The left shoulder strap of a powered back frame needs a pad between its load-bearing fabric and the wearer.

Datum: midway between the hip joints; x to the wearer's left, y backward, z up.

- The pad's middle follows the body through (67, 115, 380), (67, 115, 446), (84, 82, 480), (100, 22, 486), (113, -30, 463), (120, -66, 418), (125, -74, 358), (133, -51, 292) and (139, -19, 232) mm.
- A fabric strip on its outer face takes the pull of up to 200 N. It is 50 mm wide at the upper end, and narrows with the pad.
- At the lower end a 25 mm webbing strap takes over.
- The arm must swing forward freely.
- It is worn for whole shifts over a jacket, in rain.
- 100 a year.

Because the fabric takes the pull, the pad only has to spread it. I use foam 8 mm thick. With 200 N in both legs of the strap, at most 400 N presses on the top of the shoulder. Over about 120 x 63 mm that is 0.05 MPa.

The pad is 60 mm wide at the back, so it stands 5 mm past the fabric on each side. It widens to 64 mm over the shoulder, where the pressure is highest. Down the chest it narrows to 36 mm, which leaves room for the arm and leads into the 25 mm webbing.

The path is almost 500 mm long and both bends and twists. A flat strip would wrinkle over the shoulder, so the foam is cut flat and then formed hot.

The part in FreeCAD (millimetres):

```python
"""Left shoulder pad. The rows are in the brief's axes. The solid is laid down: its origin is the brief's (67, 111.1, 380), in the middle of the back end on the wearer's face, and x points up, y to the wearer's left and z backward."""

import FreeCAD as App
import Part
from FreeCAD import Vector
from math import atan, atan2, cos, degrees, radians, sin, tan

ARM_TILT = 22.5  # degrees; the frame's sizes from here on only serve to find PAD_Y, how far back the pad's upper end lies
TUBE_BEND_START = 100
TUBE_BEND_R = 57
TUBE_REACH = TUBE_BEND_START + TUBE_BEND_R
CROSS_H = 31.75
LINER_FIT = 0.5
LINER_PLAY = 0.4
TUBE_AHEAD = (LINER_FIT + LINER_PLAY) / 2
ARM_REACH = TUBE_REACH + TUBE_AHEAD
SPAR_W = 19.05
SPAR_FOOT_Y = ARM_REACH * cos(radians(ARM_TILT)) - CROSS_H / 2 * sin(radians(ARM_TILT))
BACK_Y = SPAR_FOOT_Y - SPAR_W / 2
BACK_T = 1.21
PAD_T = 8
FACE_T = 1
SHOULDER_BAR_T = 6.35
SHOULDER_X = 67
PAD_SPACER_L = 2
SHOULDER_LOOP_R = (SHOULDER_BAR_T + FACE_T) / 2 + 0.2
PAD_Y = BACK_Y - BACK_T - PAD_SPACER_L - SHOULDER_BAR_T / 2 - SHOULDER_LOOP_R - FACE_T / 2 - PAD_T / 2
SHOULDER_ROWS = (((SHOULDER_X, PAD_Y, 380), (1, 0, 0), 60), ((SHOULDER_X, PAD_Y, 446), (1, 0.01, -0.19), 60), ((84, 82, 480), (1, 0, -0.24), 62), ((100, 22, 486), (1, 0, -0.25), 64),
    ((113, -30, 463), (1, 0.05, -0.15), 64), ((120, -66, 418), (1, 0.1, 0), 62), ((125, -74, 358), (1, 0.37, 0.06), 60), ((133, -51, 292), (1, 0.56, 0.09), 54),
    ((139, -19, 232), (1, 0.6, 0.1), 36))
MOST_SKEW, MOST_RADIUS = 50, 160


def band(rows, thick):
    """A strap that runs through rows (point, way across, width): flat stretches with a rolled bend at each point.
    A stretch is a list of stations (left edge, right edge, normal) on the middle of the strap."""
    points, widths = [Vector(*r[0]) for r in rows], [r[2] for r in rows]
    ways = [(b - a).normalize() for a, b in zip(points, points[1:])]
    normals, folds = [ways[0].cross(Vector(*rows[0][1])).normalize()], []
    for before, way, row in zip(ways, ways[1:], rows[1:]):
        side = normals[-1].cross(before)
        fold = normals[-1].cross(way.cross(Vector(*row[1])))
        skew = max(-MOST_SKEW, min(MOST_SKEW, degrees(atan(fold.dot(before) / fold.dot(side)))))
        folds.append(side * cos(radians(skew)) + before * sin(radians(skew)))
        normals.append(way.cross(folds[-1]).normalize())
    sides = [n.cross(w) for n, w in zip(normals, ways)]
    folds = [sides[0], *folds, sides[-1]]
    room = []  # how far a bend may run into each stretch
    for k, way in enumerate(ways):
        lean = [folds[j].dot(way) / folds[j].dot(sides[k]) * widths[j] / 2 for j in (k, k + 1)]
        square = min(folds[j].dot(sides[k]) for j in (k, k + 1))
        room.append((((points[k + 1] - points[k]).Length - abs(lean[1] - lean[0])) * square - 1.1 * thick) / 2)

    def station(k, j, back):
        square = folds[j].dot(sides[k])
        middle, half = points[j] + ways[k] * (back / square), folds[j] * (widths[j] / 2 / square)
        return middle + half, middle - half, normals[k]

    stretches, last = [], station(0, 0, 0)
    for j in range(1, len(ways)):
        angle = degrees(atan2(normals[j - 1].cross(normals[j]).dot(folds[j]), normals[j - 1].dot(normals[j])))
        radius = min(min(room[j - 1], room[j]) / tan(radians(abs(angle)) / 2), MOST_RADIUS)
        back = radius * tan(radians(abs(angle)) / 2)
        start, end = station(j - 1, j, -back), station(j, j, back)
        centre = start[0] - normals[j - 1] * (radius if angle > 0 else -radius)
        steps = max(4, round(abs(angle) / 15))
        bend = [start]
        for i in range(1, steps):
            turn = App.Rotation(folds[j], angle * i / steps)
            edges = [centre + turn.multVec(a - centre) + folds[j] * ((b - a).dot(folds[j]) * i / steps) for a, b in zip(start[:2], end[:2])]
            bend.append((*edges, turn.multVec(start[2])))
        stretches += [[last, start], [*bend, end]]
        last = end
    stretches.append([last, station(len(ways) - 1, len(ways), 0)])
    return stretches


def solid(stretches, thick):
    """The strap, with its first flat on the XY plane."""
    h = thick / 2
    (a, b, normal), (c, d, _) = stretches[0]
    start, end = (a + b) * 0.5, (c + d) * 0.5
    x = (end - start).normalize()
    place = App.Placement(start - normal * h, App.Rotation(x, normal.cross(x), normal, "ZXY"))
    local = place.inverse()

    def section(a, b, n):
        corners = [local.multVec(p) for p in (a - n * h, b - n * h, b + n * h, a + n * h)]
        return Part.makePolygon(corners + corners[:1])

    faces = []
    for stretch in stretches:
        faces += Part.makeLoft([section(*s) for s in stretch], False, len(stretch) == 2, False, 8).Faces
    faces += [Part.Face(section(*stretches[0][0])), Part.Face(section(*stretches[-1][-1]))]
    shell = Part.makeShell(faces)
    shell.sewShape()
    return Part.makeSolid(shell)


result = solid(band(SHOULDER_ROWS, PAD_T), PAD_T)
Part.show(result)
```
